Fixed bottom plate of an XY microscope stage, 200 a year, wiped with ethanol. Datum: optical axis and plate underside, y running back. It carries 100 N, centred within 70 mm in x and 45 mm in y.

- Stand: M4 screws at (0, −128.5) and (±40, 128.5).
- Two guide rails, 225 × 8.3 × 8 mm: undersides at 5, outer faces at y −107 and 87, M4 every 50 mm. The front one is pushed inward for preload.
- Next plate: starts at 12, moves ±70 in x; its 3 mm stop pin at y 61.5 reaches down to 9. Its own two rails hang down to 5, at y −97.3 to −89 and 69 to 77.3; a 1.5 mm drive bar on the front one's inner face reaches y −87.5.
- Seated near 4.5: motor 56 × 31 at (−36, −71), read head 16 × 12.7 at (2, −67), board 38 × 22 at (43, −69.5).
- M9 cable sockets in the right edge, x 200, at y −68 and 102.
- Two covers, 88 × 26 × 1 mm, close the sockets' wiring from below, with two M2.5 screws each.
- Moving leads: a loop at y 91 to 115. Three clamps hold leads to this plate, M2.5 at (104, −63.5), (20, 106.5) and (104, 106.5). A fourth hangs from the next plate and moves with it: x 16 to 24 at mid-travel, y 92.2 to 102.2, down to 7.1 with its screw head.
- Keep the 160 × 110 mm stage opening clear in x.

The rail seats, motor and read head must keep their places to each other, so one plate of aluminium 6061 is milled to hold them all, then anodised black.

It is 400 × 235 mm and 11.5 mm thick, 0.5 mm below the moving plate. Ears 114 mm wide add 22 mm front and back for the stand screws. The opening is 320 × 110 mm: 160 mm plus 70 mm of travel each way needs 300 mm.

The rails rest on 5 mm of metal. The rear one bears on a shoulder. The front one has 0.5 mm free behind it and six M4 set screws from the front edge. The stop slot lets the pin run 70 mm each way to its pads.

The sockets are wired in wells cut from below, 14 mm wide and 10.3 mm deep. These leave a closed 1.2 mm skin, so travel never uncovers a terminal.

CAD program (build123d, mm):

```python
"""Base plate."""

from collections import namedtuple
from build123d import *

PITCH = {2: 0.4, 2.5: 0.45, 3: 0.5, 4: 0.7, 5: 0.8, 6: 1, 9: 0.5}
SOCKET_D = 9
CLEAR = {2: 2.4, 2.5: 2.9, 3: 3.4, 4: 4.5, 5: 5.5, 6: 6.6}
CUT, FLIP = Mode.SUBTRACT, Rot(180, 0, 0)
RIGHT = Rot(0, 90, 0)
FRONT = Rot(90, 0, 0)
STAGE_L = 400
STAGE_W = 235
CORNER = 8
BASE_T = 11.5
GAP = 0.5
EAR_W, EAR_L = 114, 22
APERTURE = (160, 110)
STAGE_SCREWS = [Pos(x, s * (STAGE_W + EAR_L) / 2, 7) for x, s in ((0, -1), (-40, 1), (40, 1))]
STAGE_SOCKETS = [Pos(STAGE_L / 2, y, BASE_T / 2) * RIGHT for y in (-68, 102)]
LOOP_Y, LOOP_X, BAY_END = (91, 115), 20, 125  # channel of the rolling loop; the middle plate never uncovers it or the motor bay
LOOP_BULGE = ((-55, LOOP_X - 5), (LOOP_Y[0], 117))  # beside the ear the channel is wider, where the loop swings out
WELLS = [Pos(0, socket.position.Y) for socket in STAGE_SOCKETS]
WELL_X, WELL_W, WELL_H, COVER_T = (112, STAGE_L / 2 - 5), 14, 10.3, 1  # the sockets are wired from below, under a closed top face
WELL_SCREWS = [Pos(x, s * (WELL_W / 2 + 3), -COVER_T) * FLIP for x, s in ((132, -1), (180, 1))]
TRANSPORT_LOCK = Pos(-103, -60)  # for shipping, an M4 x 30 goes up through all three plates here
Drive = namedtuple("Drive", "frame span travel rail cage plate top adjusted")
X_DRIVE = Drive(Pos(0, -98, 0), 176, 135, 225, 145, STAGE_L, BASE_T, 0)
RAIL_W = 9
RAIL_H = 8
RAIL_Z = 9
RAIL_PITCH = 50
RAIL_END = 12.5
RAIL_HOLE_W = 5.5
RAIL_GRIP = 2
FLOOR, CEILING = RAIL_Z - RAIL_H / 2 - GAP, RAIL_Z + RAIL_H / 2 + GAP
BAY_W = 40.5
OVERRUN = 2.5
BAR_T = 1.5
MOTOR_U = -36
CARRIER_L, CARRIER_W, CARRIER_TOP, LID_T = 56, (11.5, 42.5), 10.1, 0.8
MOTOR_SCREWS = [Pos(s * 24, w, CARRIER_TOP + LID_T) for s, w in ((-1, 27), (1, 34))]
BOARD, BOARD_U, BOARD_W, BOARD_Z = (38, 22, 1.6), 43, 28.5, 5.3
BOARD_HOLES = [(-7.5, 0), (7.5, 0)]
READ_HEAD_AT = Pos(2, 31, FLOOR)
READ_HEAD_SCREWS = [Pos(u, 0, -FLOOR) * FLIP for u in (-5, 5)]
STOP_W, PIN, PAD = 16.5, (3, 8), (6, 3)
CLAMP_H = 3.5
LOOP_SHELF = FLOOR + 2
CLAMP_SCREW = Pos(0, 4.5, CLAMP_H)
BASE_CLAMPS = [Pos(104, STAGE_SOCKETS[0].position.Y, FLOOR), *[Pos(x, LOOP_Y[1] - 4, LOOP_SHELF) * Rot(0, 0, 180) for x in (LOOP_X, 104)]]


def block(xs, ys, zs, r=0, at=Pos(), mode=Mode.ADD):
    """A box with rounded upright edges; a side is a range, or a width about 0."""
    (x0, x1), (y0, y1) = (sorted(v) if isinstance(v, tuple) else (-v / 2, v / 2) for v in (xs, ys))
    with BuildSketch(Plane(at * Pos((x0 + x1) / 2, (y0 + y1) / 2, zs[0]))) as plan:
        RectangleRounded(x1 - x0, y1 - y0, r) if r else Rectangle(x1 - x0, y1 - y0)
    extrude(plan.sketch, zs[1] - zs[0], mode=mode)


def pocket(xs, ys, zs, r=0, at=Pos()):
    block(xs, ys, zs, r, at, CUT)


def slot(at, length, width, depth):
    with BuildSketch(Plane(at)) as plan:
        SlotCenterToCenter(length, width)
    extrude(plan.sketch, -depth, mode=CUT)


def rounds(places, d, z0, z1, mode=Mode.ADD):
    with Locations(*[place * Pos(0, 0, (z0 + z1) / 2) for place in places]):
        Cylinder(d / 2, abs(z1 - z0), mode=mode)


def holes(places, d, z0, z1):
    rounds(places, d, z0, z1, CUT)


def tapped(screws, d, grip, depth):
    """Threads that begin grip below the screws' heads, drilled three pitches deeper."""
    holes(screws, d, -grip, -grip - depth)
    holes(screws, d - PITCH[d], -grip, -grip - depth - 3 * PITCH[d])


def counterbored(screws, d, grip, head, depth):
    holes(screws, CLEAR[d], 0, -grip)
    holes(screws, head, 0, depth)


def countersunk(screws, d, grip):
    holes(screws, CLEAR[d], 0, -grip)
    with Locations(*screws):
        Cone(0, 1.14 * d, 1.14 * d, align=(Align.CENTER, Align.CENTER, Align.MAX), mode=CUT)


def guides(drive):
    return [drive.frame, drive.frame * Pos(0, drive.span) * Rot(0, 0, 180)]


def rails(drive, upper):
    return [guide * Pos(0, 0, RAIL_Z) * (Rot() if upper else FLIP) for guide in guides(drive)]


def stations(drive):
    return [RAIL_END - drive.rail / 2 + k * RAIL_PITCH for k in range(drive.rail // RAIL_PITCH + 1)]


def rail_screws(drive, on):
    return [rail * Pos(u, RAIL_HOLE_W, RAIL_H / 2 + RAIL_GRIP) for rail in on for u in stations(drive)]


def preload_screws(drive):
    """One at each rail screw; in the middle a pair, which passes the stand's screw."""
    return [guides(drive)[drive.adjusted] * Pos(u, -RAIL_W - 8, RAIL_Z - 1) * FRONT for at in stations(drive) for u in ([at] if at else [-12, 12])]


def motor(drive):
    return drive.frame * Pos(MOTOR_U, 0)


def board(drive):
    return drive.frame * Pos(BOARD_U, BOARD_W, BOARD_Z)


def board_screws(drive):
    return [board(drive) * Pos(u, w, BOARD[2]) for u, w in BOARD_HOLES]


def read_head_screws(drive):
    return [drive.frame * READ_HEAD_AT * screw for screw in READ_HEAD_SCREWS]


def stop(drive):
    return guides(drive)[1] * Pos(0, STOP_W, drive.top - PAD[1])


def stop_gap(drive):
    return drive.travel + 2 * OVERRUN + PIN[0] + PAD[0]


def lower_half(drive, bay_end):
    """What a drive needs in the plate under it: rail seats, motor bay and stop slot."""
    for k, guide in enumerate(guides(drive)):
        behind = GAP if k == drive.adjusted else 0  # the adjusted rail bears on its set screws only
        pocket(drive.plate, (-RAIL_W - behind, 0), (FLOOR + GAP, CEILING), at=guide)
        pocket(drive.plate, (0, RAIL_W + BAR_T + GAP), (FLOOR, CEILING), at=guide)
    pocket((MOTOR_U - CARRIER_L / 2 - 6, bay_end), (0, BAY_W), (FLOOR, CEILING), 5, drive.frame)
    pocket(CARRIER_L + 2, (RAIL_W, CARRIER_W[1] + 5), (FLOOR, CEILING), 4.5, motor(drive))
    pocket(10, (BAY_W, BAY_W + 15), (FLOOR, CEILING), at=motor(drive))  # way of the key to the screw that sets the motor's springs
    countersunk(read_head_screws(drive), 2, FLOOR)
    rounds(board_screws(drive), 6, -BOARD[2], FLOOR - BOARD_Z - BOARD[2])
    slot(stop(drive) * Pos(0, 0, PAD[1]), stop_gap(drive), PAD[0], PAD[1])
    counterbored(rail_screws(drive, rails(drive, False)), 4, RAIL_GRIP, 8.5, 5)
    holes(board_screws(drive) + [motor(drive) * screw for screw in MOTOR_SCREWS], 2.5, 0, -11)
    holes(preload_screws(drive), 4, -8, 2.5)


with BuildPart() as part:
    block(STAGE_L, STAGE_W, (0, BASE_T))
    block(EAR_W, STAGE_W + 2 * EAR_L, (0, BASE_T))
    fillet(part.edges().filter_by(Axis.Z), CORNER)
    pocket(2 * APERTURE[0], APERTURE[1], (0, BASE_T), 12)
    lower_half(X_DRIVE, BAY_END)
    for end, floor in ((BAY_END, LOOP_SHELF), (LOOP_X - 5, FLOOR)):
        pocket((LOOP_X - 105, end), LOOP_Y, (floor, BASE_T), 5)
    pocket(*LOOP_BULGE, (FLOOR, BASE_T), 5)
    for well in WELLS:
        pocket(WELL_X, WELL_W, (0, WELL_H), 2.5, well)
        tapped([well * screw for screw in WELL_SCREWS], 2.5, COVER_T, 6)
    holes([TRANSPORT_LOCK], CLEAR[4], 0, BASE_T)
    holes(STAGE_SOCKETS, SOCKET_D, 0, -5)
    counterbored(STAGE_SCREWS, 4, 7, 8.5, 5)
    holes(preload_screws(X_DRIVE), CLEAR[4], 2.5, 30)
    holes([clamp * CLAMP_SCREW for clamp in BASE_CLAMPS], 2.5, 0, -12)

result = part.part
```
